- Lies under the boot's heel and brings an exoskeleton's load to the ground; 400 a year, for either foot.
- Datum: the boot cup's outer wall, and the middle of the heel.
- Above: the cup's floor, 98 mm wide inward and reaching 38 mm fore and aft. Four M4 x 8 countersunk screws come down through its 3 mm, at 9 and 89 inward, 28 either side.
- Also above, outside the cup: a post with a foot of 12 x 22 mm. Two M5 screws go up into it, 6 mm outward and 6 either side.
- Below: a 3 mm rubber sole, cemented on over the whole underside, which must be flat.
- Greatest load: 900 N from the post, all of it met by a stone under the heel's middle, 49 mm inward.
- Mud and water. Weight at the foot is felt at each step.

The plate works as a cantilever from the post to the stone, so the metal belongs on the line between them. I keep a full rib there, 28 mm wide and 5 thick, and take out a pocket of 68 x 19 mm on either side. Where the rib starts, 15 mm inward, it sees 900 x 0.034 = 31 N m, or 260 MPa; that calls for 7075. The pockets save about 28 g a foot. They stop 1 mm above the underside, and this floor backs the sole, so a stone can't push the rubber through.

The outline is laser-cut from plate: the cup's floor, and a tapered nose that reaches 14 mm out under the post. The M5 holes are countersunk from below, which leaves the face flat for the cement, and the sole then covers the screws. The M4 holes are tapped at the corners, clear of the pockets. Both halves are alike, so the plate fits either foot.

The part in build123d (millimetres):

```python
"""Stirrup plate."""

from build123d import *

CLEAR = {3: 3.4, 4: 4.5, 5: 5.5, 6: 6.6}
SINK = 2.24  # ISO 10642 head over thread diameter
CUP_W = 98
CUP_Y = 38
STIRRUP_T = 5
UPRIGHT_T = 12
UPRIGHT_SCREWS = (-6, 6)
STIRRUP_EDGE = [(-CUP_W, CUP_Y, 3), (0, CUP_Y, 3), (UPRIGHT_T + 2, 13, 4)]
STIRRUP_POCKET, STIRRUP_FLOOR = (-83, -15, 14, 33, 5.5), 1  # the floor backs the sole
FLOOR_SCREWS = [(x, y) for x in (-89, -9) for y in (-28, 28)]


def outline(corners, plane=Plane.XY):
    with BuildSketch(plane) as sketch:
        Polygon(*[c[:2] for c in corners], align=None)
        for u, v, r in (c for c in corners if len(c) > 2):
            fillet(sketch.vertices().sort_by_distance((u, v, 0))[0], r)
    return sketch.sketch


def oblong(u0, u1, v0, v1, r=0, plane=Plane.XY):
    return outline([(u, v, r) if r else (u, v) for u, v in ((u0, v0), (u1, v0), (u1, v1), (u0, v1))], plane)


def drill(at, along, *steps):
    """Cuts a stepped hole: each step is a diameter and its depth."""
    for d, depth in steps:
        add(Solid.make_cylinder(d / 2, depth, Plane(at, z_dir=along)), mode=Mode.SUBTRACT)


def countersink(at, along, size, depth):
    drill(at, along, (CLEAR[size], depth))
    add(Solid.make_cone(SINK * size / 2, size / 2, (SINK - 1) * size / 2, Plane(at, z_dir=along)), mode=Mode.SUBTRACT)


def stirrup_outline():
    return outline(STIRRUP_EDGE + [(x, -y, r) for x, y, r in STIRRUP_EDGE[::-1]])


with BuildPart() as plate:
    extrude(stirrup_outline(), STIRRUP_T, dir=(0, 0, 1))
    with BuildSketch(Plane.XY.offset(STIRRUP_FLOOR)):
        add(oblong(*STIRRUP_POCKET))
        mirror(about=Plane.XZ)
    extrude(amount=STIRRUP_T, mode=Mode.SUBTRACT)
    for x, y in FLOOR_SCREWS:
        drill((x, y, 0), (0, 0, 1), (4, STIRRUP_T))
    for y in UPRIGHT_SCREWS:
        countersink((UPRIGHT_T / 2, y, 0), (0, 0, 1), 5, STIRRUP_T)

result = plate.part
```
